Base of a two-wheeled caddy for a 12 kg pool robot. Datum: floor under the robot's centre, X forward, Y across, Z up.

- Robot: flat underside, 226 x 308 mm, at Z 130. Its brushes, 93 mm across, lie along Y at X ±170, Z 160, and must hang free.
- Wheels: axis X −339, Z 100; inner edges at Y ±176; bores 26.9 mm narrowing to 26.3 mm over 29.7 mm. Each is held by a 3.5 mm screw and 12 mm washer on a 7.6 mm nose that projects 3.6 mm.
- Upright: 26 x 80 mm tube leaning forward 7° from X −257 at the floor. It starts 89 mm up; two 4.8 mm screws enter it from behind, 338 mm up, at Y ±16.
- Power supply: hangs at the back by two 14 mm hooks, Y ±34, about Z 370.
- Load: 21 kg in all, 103 N on each wheel when tilted.
- Wet, outdoors; no standing water. 6,000 a year.

One PP moulding can be deck, tower and wheel mounts together, and it doesn't rust. Deck and tower are cored from below, so the piece is drawn along a line leaning 8°, close to the upright's 7°. Then the tower and the upright's socket in front of it come out of the mould in one pull. Walls are 3.5 mm.

The robot stands on four raised pads, and the front of the deck is forked. Cross ribs and two long ribs brace the bends of the side walls, which carry the deck from the tower.

On smooth pads alone the robot would slide back when the caddy is tilted, until its rear brushes touched the upright's socket. So each rear pad has a lip across its back, 10 mm high and 3 mm thick at the top, with its front face plumb at X −117.5 and its back sloped 10° like the pad. The bead round the robot's hull, which reaches X −117, stops against it after 0.5 mm. The socket's rim is kept low too: with the robot against the lips it clears the brushes by 4.5 mm, where a rim 10 mm higher would leave them less than 2 mm. The socket still holds the lowest 60 mm of the upright.

Each wheel turns on a hollow stub of 26 mm. With 103 N acting 23 mm out, the stub sees about 2 MPa. The thin flank behind it is the weaker place, so six gussets run from the stub to a ring of 96 mm that spreads the load.

The back has a pocket 216 mm wide. Pocket and upright socket each drain through a hole at their lowest place. The upright's screw holes are drilled afterwards.

CAD program (build123d, mm):

```python
"""Caddy base. Its Z is the line of draw, which leans 8° forward from the brief's Z; BASE * result stands on the brief's floor."""

import math
from functools import cache
from build123d import *

AXLE_Z = 160
SOLE = -30
CADDY_WALL, BASE_LEAN, POST_LEAN = 3.5, 8, 7  # the base is drawn along a line that leans forward, like the upright
CADDY_WHEEL_X = -339
CADDY_WHEEL_R = 100
CADDY_WHEEL_IN = 176
STUB_D = 26
STUB_END = 29.7
STUB_RING_R, STUB_RING_WALL, STUB_RING_GAP = 48, 2.2, 8  # behind each wheel a ring ties the gussets of the stub and spreads its load over the flank
DECK_TOP = [(-330, 86, 0), (170, 100, 30), (240, -12, 0)]
UNDERSIDE = [(-440, 90, 0), (-385, 40, 30), (-300, 22, 60), (-177, 22, 60), (140, 51, 20), (160, 0, 0), (203, 0, 0)]
TOE = [(203, 0), (208, 70)]  # each foot is cut off along this line, which shows its ribs
DECK_SIDE = [(-330, 150, 0), (-215, 163, 25), (-185, 183, 25), (270, 161, 0)]
FOOT_IN, FORK_X, DECK_WINDOW, TOE_RIBS = 93, 95, (-45, 130, 84), 6
PADS, PAD_Y, PAD_LONG, PAD_WIDE = (-108, 86), 128, 30, 42
LIP_X, LIP_HIGH = -117.5, 10  # a lip on each rear pad stops the bead round the robot's hull, so that the brushes stay free
DECK_HOLE_D, DECK_HOLE_X, FOOT_HOLE_X, DECK_HOLE_Y = 9, (-76, -51, -26, -1, 24), (114, 130), (76, 93, 110, 127, 144)
DECK_RIBS = (-165, -86, 34, 104)
BEND_RIBS, BEND_RIB_ROOT = (-271, -220, -190), 2.6  # they brace each bend of the side walls, which carry the deck from the tower
TOWER_SIDE = [(162, -60, 0), (153, 110, 200), (131, 305, 55), (0, 338, 260)]
TOWER_BACK = [(-406, -60, 0), (-402, 108, 40), (-319, 322, 0), (-318, 360, 0)]
POCKET_HALF, POCKET_X, POCKET_FLOOR, POCKET_LIP = 108, -316, 70, 98
GRIP_GROOVES, GRIP_GROOVE_PITCH, GRIP_GROOVE_LOW, GRIP_GROOVE_X = 22, 7, 140, -308
DRAIN_HOLES = [(POCKET_X - 9, POCKET_FLOOR), (-251, 53)]  # x and z of the lowest places of the pocket and of the upright's socket
POST_X = -257
POST_DEEP = 26
POST_WIDE = 80
POST_CORNER = 8
POST_FOOT = 89
POST_SCREW_S = 338
POST_HOLE_Y = 16
HOOK_X = 34
PILOT = {2.9: 2.3, 3.5: 2.8, 4.2: 3.3, 4.8: 3.8}  # cored holes for thread-forming screws
CUT = Mode.SUBTRACT


def tan(degrees):
    return math.tan(math.radians(degrees))


def both_sides(half):
    """The corners of an outline that is symmetric about Y, from those of its right half."""
    return [*half, *[(-x, y, r) for x, y, r in reversed(half) if x]]


def rect(wide, high, r=0, at=(0, 0)):
    return [(at[0] + sx * wide / 2, at[1] + sy * high / 2, r) for sx, sy in ((1, -1), (1, 1), (-1, 1), (-1, -1))]


def outline(corners, inset=0, z=0):
    """A sketch from its corners (x, y, radius), with every side moved inward by inset."""
    spots = [Vector(c[0], c[1], z) for c in corners]
    hand = math.copysign(1, sum(a.cross(b).Z for a, b in zip(spots, spots[1:] + spots[:1])))
    turns = []
    for k, spot in enumerate(spots):
        a, b = (spot - spots[k - 1]).normalized(), (spots[(k + 1) % len(spots)] - spot).normalized()
        spot += Vector(-a.Y - b.Y, a.X + b.X) * (hand * inset / (1 + a.dot(b)))
        bend = math.atan2(a.cross(b).Z, a.dot(b))
        r = max(corners[k][2] - inset * math.copysign(1, bend * hand), 0.2) if corners[k][2:] and corners[k][2] else 0
        leg = r * math.tan(abs(bend) / 2)
        turns.append((spot - a * leg, spot + (b - a).normalized() * (r / math.cos(bend / 2) - r) if r else None, spot + b * leg))
    edges = []
    for (start, middle, end), following in zip(turns, turns[1:] + turns[:1]):
        if middle is not None:
            edges.append(Edge.make_three_point_arc(start, middle, end))
        if (following[0] - end).length > 1e-6:
            edges.append(Edge.make_line(end, following[0]))
    return Face(Wire(edges))


def tapered(corners, z0, z1, draft=1, inset=0, edge=0):
    """The sketch extruded from z0 to z1 with draft; edge rounds its far end."""
    near, far = outline(corners, inset, z0), outline(corners, inset + abs(z1 - z0) * tan(draft), z1)
    solid = Solid.make_loft([near.outer_wire(), far.outer_wire()], ruled=True) if draft else Solid.extrude(near, (0, 0, z1 - z0))
    return solid.fillet(edge, [e for e in solid.edges() if abs(e.position_at(0.5).Z - z1) < 1e-4]) if edge > 0 else solid


def across(corners, half=400, inset=0):
    """A side view (x, z, radius) extruded along Y."""
    return Plane.XZ.location * tapered(corners, -half, half, 0, inset)


def lengthwise(corners, half=600, inset=0):
    """An end view (y, z, radius) extruded along X."""
    return Plane.YZ.location * tapered(corners, -half, half, 0, inset)


def turned(section):
    """A half section (r, z, radius) revolved about Z."""
    return Solid.revolve(Plane.XZ.location * outline(section), 360, Axis.Z)


def peg(d, z0, z1, at=(0, 0), draft=0.5):
    """A round boss or core pin, d across at z0 and drafted toward z1."""
    return Pos(*at) * turned([(0, z0), (d / 2, z0), (d / 2 - abs(z1 - z0) * tan(draft), z1), (0, z1)])


def rod(d, z0, z1, at=(0, 0)):
    return peg(d, z0, z1, at, 0)


def brick(x0, x1, y0, y1, z0, z1):
    return Solid.make_box(abs(x1 - x0), abs(y1 - y0), abs(z1 - z0), Plane((min(x0, x1), min(y0, y1), min(z0, z1))))


def around(solid, count, start=0):
    return [Rot(0, 0, start + 360 * k / count) * solid for k in range(count)]


def cut(*solids):
    add(list(solids), mode=CUT)


def join(*solids):
    add(list(solids))


NEAR = Rot(90, 0, 0)
SIDES = [NEAR, Rot(0, 0, 180) * NEAR]
BASE = Rot(0, BASE_LEAN, 0)
FLOOR = BASE.inverse()  # the floor's axes as the base sees them
POST = Pos(POST_X, 0, 0) * Rot(0, POST_LEAN, 0)
CADDY_SIDES = [Pos(CADDY_WHEEL_X, 0, CADDY_WHEEL_R) * side * Pos(0, 0, CADDY_WHEEL_IN) for side in SIDES]
POST_HOLES = [Pos(0, y, 0) * Rot(0, -90, 0) for y in (-POST_HOLE_Y, POST_HOLE_Y)]  # their Z points backward
POST_HEEL = (FLOOR * POST * Pos(-POST_DEEP / 2, 0, 0)).position
TOWER_FRONT = POST_HEEL.X + POST_HEEL.Z * tan(BASE_LEAN - POST_LEAN)  # the upright lies against it
HOOK_SLOT_X = POCKET_X + 11  # just inside the back wall of the pocket


def flanks(half):
    """The corners of a plan that is symmetric about X, from those on its +Y side."""
    return [*half, *[(x, -y, r) for x, y, r in reversed(half) if y]]


def underside():
    return FLOOR * across([(-600, UNDERSIDE[0][1], 0), *UNDERSIDE, (400, 28, 0), (400, -200, 0), (-600, -200, 0)])


def beyond_toes():
    return FLOOR * across([*TOE, (400, TOE[1][1]), (400, 27)])


@cache
def deck_form(inset):
    plan = flanks([*DECK_SIDE, (270, FOOT_IN, 0), (FORK_X + 30, FOOT_IN - 4, 50), (FORK_X, 45, 50)])
    side = FLOOR * across([*DECK_TOP, (-330, -80, 0)], inset=inset)
    deck = side & tapered(plan, -40, 160, 1.5, inset - 2.5)
    top = [face for face in deck.faces() if face.normal_at().Z > 0.3]
    rim = [e for face in top for e in face.edges() if sum(e in other.edges() for other in top) == 1 and e.center().X > -315 and e.center().Z > -20 and not (e.center().X > 210 and e.bounding_box().size.Y > 30)]
    deck = deck.fillet(13 - inset, rim)
    pads = [FLOOR * tapered(rect(PAD_LONG + 21, PAD_WIDE + 21, 18, (x, y)), 70, AXLE_Z + SOLE - inset, 10, inset, 4.5 - inset) for x in PADS for y in (-PAD_Y, PAD_Y)]
    window = tapered(rect(*DECK_WINDOW[1:], 14, (DECK_WINDOW[0], 0)), 120, -60, 2, -inset)
    return deck.fuse(*pads).cut(window)


@cache
def tower_form(inset):
    side = across([*TOWER_BACK, (TOWER_FRONT - 360 * tan(1), 360, 0), (TOWER_FRONT + 60 * tan(1), -60, 0)], inset=inset)
    tower = side & lengthwise(both_sides(TOWER_SIDE), inset=inset)
    front = max(tower.faces(), key=lambda face: face.center().X)
    tower = tower.fillet(12 - inset, [e for e in front.edges() if e.center().Z > -50])
    bay = tapered(rect(200, 2 * POCKET_HALF, 8, (POCKET_X - 100, 0)), POCKET_LIP - inset, 400, -1, -inset)
    well = tapered(rect(80, 2 * POCKET_HALF - 14, 8, (POCKET_X - 42, 0)), POCKET_LIP + 9, POCKET_FLOOR - inset, 2, -inset)
    return tower.cut(bay, well)


@cache
def base_form(inset):
    return deck_form(inset).fuse(tower_form(inset))


def drain_holes():
    """They empty the pocket and the socket of the upright."""
    return [peg(DECK_HOLE_D, z - 8, z + 1, (x, 0), 4) for x, z in DRAIN_HOLES]


def moulded_base():
    socket = rect(POST_DEEP + 1.4, POST_WIDE + 0.6, POST_CORNER, (TOWER_FRONT - 40 * tan(1) + POST_DEEP / 2 + 0.1, 0))
    stub = turned([(0, -26), (STUB_D / 2 + 0.4, -26), (STUB_D / 2 - 0.15, STUB_END), (3.8, STUB_END), (3.8, STUB_END + 3.6), (0, STUB_END + 3.6)])
    gusset = across([(10, -26), (STUB_RING_R - 1, -26), (STUB_RING_R - 1, -STUB_RING_GAP - 1), (17, -0.5), (10, -0.5)]) & tapered(rect(2 * STUB_RING_R, 3.2), -26, 0, 0.6)
    ring = peg(2 * STUB_RING_R, -STUB_RING_GAP, -26, draft=-1).cut(peg(2 * (STUB_RING_R - STUB_RING_WALL), -STUB_RING_GAP, -26, draft=1))
    webs = [tapered(rect(*size), -21, STUB_END + 2, 0.5) for size in ((60, 2.4), (2.4, 60))]
    lips = [FLOOR * (tapered(rect(PAD_LONG + 21, PAD_WIDE + 21, 18, (PADS[0], y)), 70, AXLE_Z + SOLE + LIP_HIGH, 10, 0.5) & brick(-200, LIP_X, -200, 200, 120, 150)) for y in (-PAD_Y, PAD_Y)]
    deck_top = lambda x: 97 + 0.169 * x
    with BuildPart() as base:
        join(base_form(0), tapered(socket, 40, 115, 0.6, -4.6), *lips)  # the socket ends low enough to clear the rear brushes
        for side in CADDY_SIDES:
            join(FLOOR * side * stub, FLOOR * side * ring, *[FLOOR * side * web for web in around(gusset, 6)])
        cut(base_form(CADDY_WALL))
        cut(tapered(socket, 40, 116, -0.6) & FLOOR * POST * brick(-POST_DEEP / 2, 40, -60, 60, POST_FOOT, 300))
        for side in CADDY_SIDES:  # the stubs are cored from their ends
            cut(FLOOR * side * peg(PILOT[3.5] + 0.1, STUB_END + 4, 6), *[FLOOR * side * core for core in peg(STUB_D - 5.6, STUB_END + 1, -20).cut(peg(8.6, -21, STUB_END + 2), *webs).solids()])
        ribs = [tapered(rect(root, 400, 0, (x, 0)), deck_top(x), deck_top(x) - 75, 0.55) for row, root in ((BEND_RIBS, BEND_RIB_ROOT), (DECK_RIBS, 2.4)) for x in row]
        ribs += [FLOOR * tapered(rect(410, 2.6, 0, (-78, s * 60)), 100, 15, 0.55) & brick(BEND_RIBS[0], 200, -99, 99, -60, 160) for s in (-1, 1)]
        ribs += [tapered(rect(80, 3.4, 0, (195, s * (FOOT_IN + 9 + 9.8 * k))), 130, 20, 0.55) for k in range(TOE_RIBS) for s in (-1, 1)]
        ribs += [tapered(rect(60, 2.6, 0, (TOWER_FRONT - 28, y + s * 5.5)), 335, 275, 0.55) for y in (-POST_HOLE_Y, POST_HOLE_Y) for s in (-1, 1)]
        join(*(base_form(CADDY_WALL / 2) & Compound(ribs[0].fuse(*ribs[1:]).solids())).solids())
        cut(underside(), beyond_toes())
        cut(*[rod(DECK_HOLE_D, 60, 120, (x, s * y)) for x in DECK_HOLE_X for y in DECK_HOLE_Y for s in (-1, 1)], *[rod(DECK_HOLE_D, 90, 135, (x, s * y)) for x in FOOT_HOLE_X for y in DECK_HOLE_Y[2:] for s in (-1, 1)])
        cut(*drain_holes())
        flank = lambda z: (outline(both_sides(TOWER_SIDE)) & Edge.make_line((0, z + 1.6), (200, z + 1.6))).bounding_box().max.X
        levels = [GRIP_GROOVE_LOW + k * GRIP_GROOVE_PITCH for k in range(GRIP_GROOVES)]
        cut(*[brick(GRIP_GROOVE_X - 20, GRIP_GROOVE_X + 20, s * (flank(z) - 1.3), s * (flank(z) + 3), z, z + 3.2) for z in levels for s in (-1, 1)])
        cut(*[brick(HOOK_SLOT_X - 3.2, HOOK_SLOT_X + 3.2, y - 7.5, y + 7.5, 312, 345) for y in (-HOOK_X, HOOK_X)])  # the supply hangs in these
    return base.part


def post_screw_holes():
    return [FLOOR * POST * Pos(0, 0, POST_SCREW_S) * hole for hole in POST_HOLES]


with BuildPart() as base:
    add(moulded_base())
    cut(*[place * rod(5.2, POST_DEEP / 2 - 1, 70) for place in post_screw_holes()])

result = base.part
```
